The arm carries one motor of a training drone that gets crashed. Four go into each aircraft, so 480 a year.

Measure along the arm from the aircraft's centre. Two plates, 20 mm apart, hold its root. M3 screws enter from the upper plate at 27, 41 and 53.5 mm and from the lower one at 27 and 53.5 mm. A 32 mm circle at the centre stays free. A flat motor pad, 16 mm wide with a 29 mm disc, lies on top and ends at 153 mm; its M3 screws enter at 101.5 and 148.5 mm.

Three motor leads come round the outer end and must run protected to a connector under the arm. They leave downwards near 112 mm, with a plug of 12 x 5.3 mm already fitted. The worst load is a sideways knock of 300 N at 153 mm; thrust is only 6 N. It should be white, for outdoor use.

A closed tube gives the leads a channel and resists a knock from the side, so I saw the arm from 20 mm square 6063 profile with 1 mm walls. It fills the gap between the plates. It runs from 21 mm, clear of the free circle, to 153 mm, flush with the pad.

At the outermost root screw the knock makes 300 x 99.5 = 29,850 N mm. The section modulus there is about 455 mm³, so the stress is 66 MPa, well below yield.

Two turns of M3 thread in a 1 mm wall would strip, so all seven screw points get flush rivet nuts. Their holes are drilled 5.2 mm and lightly countersunk; 0.07 mm of powder coat on the wall closes them to about 5.06 mm.

The lead exit is a 14 mm hole in the underside only. The plug's diagonal is 13.1 mm, so it passes before a grommet goes in. The outer end has no such guard, and on a square sawn edge of a 1 mm wall the leads could chafe through where they turn in. So that edge is deburred and rounded to 0.4 mm, inside and out, ahead of the powder coat; 0.2 mm of the wall stays flat between the two curves. A 3.2 mm cross hole lies under the motor, and a shallow seam line runs along each side.

The model, in CadQuery:

```python
"""Arm."""

import cadquery as cq

SIDES = (-1, 1)
LEAD_IN = 0.4
MOTOR_R = 125
ARM_W, ARM_TIP = 20, 153
ARM_WALL, ARM_ROOT = 1, 21
END_R = 0.4  # rounds the sawn outer end, where the motor leads turn in
SEAM_DOWN, SEAM_W, SEAM_DEEP = 4, 1, 0.4
ROOT_BOLTS = (27, 41, 53.5)
CROSS_HOLE_D = 3.2
RIVET_HEAD = 5.9
RIVET_HOLE = 5.2  # the powder coat closes it to the nuts' mounting hole
GROMMET_R = 112
PAD_BOLT = 23.5
RUBBER_GROMMET_HOLE = 14  # hole in the panel, which passes the motor's plug


def both_halves(half):
    return half + [(-x, y) for x, y in reversed(half)]


PAD_RADII = [MOTOR_R + s * PAD_BOLT for s in SIDES]
RIVETS_OVER, RIVETS_UNDER = [*ROOT_BOLTS, *PAD_RADII], [ROOT_BOLTS[0], ROOT_BOLTS[-1]]


def arm_section():
    """Outline and bore of the arm's profile: a square tube with a seam line along each side, backed by a bead."""
    out, bore, seam = ARM_W / 2, ARM_W / 2 - ARM_WALL, ARM_W / 2 - SEAM_DOWN
    outline = [(out - LEAD_IN, -out), (out, LEAD_IN - out), (out, seam - SEAM_W / 2), (out - SEAM_DEEP, seam), (out, seam + SEAM_W / 2), (out, out - LEAD_IN), (out - LEAD_IN, out)]
    inside = [(bore, -bore), (bore, seam - SEAM_W), (bore - SEAM_DEEP, seam), (bore, seam + SEAM_W), (bore, bore)]
    return both_halves(outline), both_halves(inside)


# The arm's top and underside, each with its z out of the tube
top = cq.Workplane("XY", origin=(0, 0, ARM_W / 2))
underside = cq.Workplane(cq.Plane(origin=(0, 0, -ARM_W / 2), xDir=(1, 0, 0), normal=(0, 0, -1)))

outline, inside = arm_section()
arm = (
    cq.Workplane("YZ", origin=(ARM_ROOT, 0, 0))
    .polyline(outline).close()
    .polyline(inside).close()
    .extrude(ARM_TIP - ARM_ROOT)
    .faces(">X").edges().fillet(END_R)  # inside and out, before the powder coat
)
arm = (
    arm.copyWorkplane(top)
    .pushPoints([(r, 0) for r in RIVETS_OVER])
    .cskHole(RIVET_HOLE, RIVET_HEAD, 90, depth=ARM_W / 4)
    .copyWorkplane(underside)
    .pushPoints([(r, 0) for r in RIVETS_UNDER])
    .cskHole(RIVET_HOLE, RIVET_HEAD, 90, depth=ARM_W / 4)
)
arm = arm.cut(cq.Workplane("XZ", origin=(MOTOR_R, 0, 0)).circle(CROSS_HOLE_D / 2).extrude(ARM_W, both=True))
# way out for the motor leads
arm = arm.cut(cq.Workplane("XY", origin=(GROMMET_R, 0, 0)).circle(RUBBER_GROMMET_HOLE / 2).extrude(-ARM_W))

result = arm
```
